- Switches a food warmer on and sets its temperature, through 270° in all, by wet hands. Its position must be readable from standing height.
- Datum: the control panel's face, on the shaft's axis.
- Shaft: 6 mm with a flat that leaves 4.6 mm; its tip is at 21.5 mm. When the flat faces up, the knob must point right, to the dial's 30 °C mark.
- Round dial: 104 mm wide, 10 mm high at the edge of its central well. The well is 68 mm wide, with two screw heads in it that reach 5.6 mm, 14 mm from the axis.
- A bright metal ring, 68 mm outside, 50.2 mm bore, 9 mm high, is glued on with its lower face at 11 mm.
- A 1.5 mm steel trim frame is glued on top, cut to suit the grip.
- Pulls off for service by hand, but not under 30 N.
- Steam, grease, detergent. 600 a year; other appliances of the range can use it.

Moulded PA6-GF30 stands grease and warmth, and a tool shared with other appliances is worth having. The walls of hub and grip are 2.5 mm, and the boss is cored, to limit sink marks.

A 50 mm hub passes through the bright ring, which rests on a 60 mm flange at 11 mm. The flange's underside clears the screw heads by 2.9 mm. From the hub rises a pointed grip, 41 x 21 mm at its foot, up to 45 mm: fingers turn it by its flanks. Both its ends are alike, so its shape shows the line but not the direction: at off, its other end points to 60 °C. A raised pad, 1 mm high, locates the trim and bears a slot as index mark. Only this slot tells the two ends apart, and left black in black plastic it couldn't be read from standing height. So white two-part epoxy paint, which stands steam, grease and detergent, fills it flush over its full 9 x 1.5 mm. From an eye 1 m away, 1.5 mm spans 5 minutes of arc, and good sight resolves 1. The paint is filled in by hand and wiped off the pad before the trim is glued on.

The 9.5 mm boss holds 11 mm of shaft in a flatted bore, moulded 0.02 mm tight. A 2.4 mm slit splits it into two jaws, and a bought spring ring shuts them on the shaft. I estimate 45 N to pull it off, still to be tested.

The part in CadQuery (millimetres):

```python
"""Knob."""

import math

import cadquery as cq

TOP_T = 1.5
WALL = 2.5
RING_Z = 11
HUB_D, HUB_TOP, GRIP_L, GRIP_W, GRIP_TOP = 50, 23, 42, 21, 45
SHAFT_D = 6
SHAFT_FLAT = 4.6
SHAFT_TOP = 23 - TOP_T
SHAFT_GRIP = 11
BOSS_D = 9.5
SLIT_W = 2.4
SLIT_L = 16


def lens(under):
    """The grip's pointed outline, drawn in by so much."""
    r = (GRIP_L**2 + GRIP_W**2) / (4 * GRIP_W) + 2
    return (
        cq.Sketch()
        .push([(0, r - GRIP_W / 2)])
        .circle(r - under)
        .reset()
        .push([(0, GRIP_W / 2 - r)])
        .circle(r - under, mode="i")
        .reset()
        .vertices()
        .fillet(max(4 - under, 1.5))
        .reset()
    )


def knob_form(under):
    """The knob as a solid, or the room so far under its face."""
    hub = (
        cq.Workplane("XY", origin=(0, 0, RING_Z - WALL))
        .circle(HUB_D / 2 - under)
        .extrude(HUB_TOP - RING_Z + WALL - under, taper=1)
        .faces(">Z")
        .edges()
        .fillet(3 - under)
    )
    grip = (
        cq.Workplane("XY", origin=(0, 0, HUB_TOP - under))
        .placeSketch(lens(under))
        .extrude(GRIP_TOP - HUB_TOP, taper=1.5)
    )
    return hub.union(grip)


def shaft_section(z, play):
    r = SHAFT_D / 2 + play
    flat = SHAFT_FLAT - SHAFT_D / 2 + play
    w = math.sqrt(r**2 - flat**2)
    return (
        cq.Workplane("XY", origin=(0, 0, z))
        .moveTo(-w, flat)
        .threePointArc((0, -r), (w, flat))
        .close()
    )


mouth, roof = SHAFT_TOP - SHAFT_GRIP, GRIP_TOP - WALL

# seat of the bright ring
seat = cq.Workplane(
    obj=cq.Solid.makeCone(HUB_D / 2 + 5, HUB_D / 2 + 4.9, WALL, pnt=cq.Vector(0, 0, RING_Z - WALL))
)

# locates the trim, and bears the index mark, a slot that white paint fills flush
flare = 2 * math.tan(math.radians(3))
mark = (
    cq.Workplane("XY", origin=(GRIP_L / 5, 0, GRIP_TOP))
    .rect(9, 1.5)
    .workplane(offset=1)
    .rect(9 + flare, 1.5 + flare)
    .loft(combine=True)
)
locator = (
    cq.Workplane("XY", origin=(0, 0, GRIP_TOP))
    .placeSketch(lens(4.7))
    .extrude(1, taper=3)
    .cut(mark)
)

boss = cq.Workplane(
    obj=cq.Solid.makeCone(BOSS_D / 2, BOSS_D / 2 + 0.3, roof - mouth, pnt=cq.Vector(0, 0, mouth))
)

# the boss is slit into two jaws, which the clip shuts on the shaft
slit = (
    cq.Workplane("XY", origin=(0, 0, mouth))
    .rect(BOSS_D + 2, SLIT_W)
    .extrude(SLIT_L, taper=0.55)
)

result = (
    knob_form(0)
    .union(seat)
    .cut(knob_form(WALL))
    .union(locator)
    .union(boss)
    .cut(shaft_section(mouth, -0.02).extrude(SHAFT_GRIP))
    .cut(shaft_section(mouth, 0.5).extrude(1, taper=30))  # lead-in
    .cut(slit)
    .cut(shaft_section(SHAFT_TOP, -0.5).extrude(roof - SHAFT_TOP, taper=0.55))
)
```
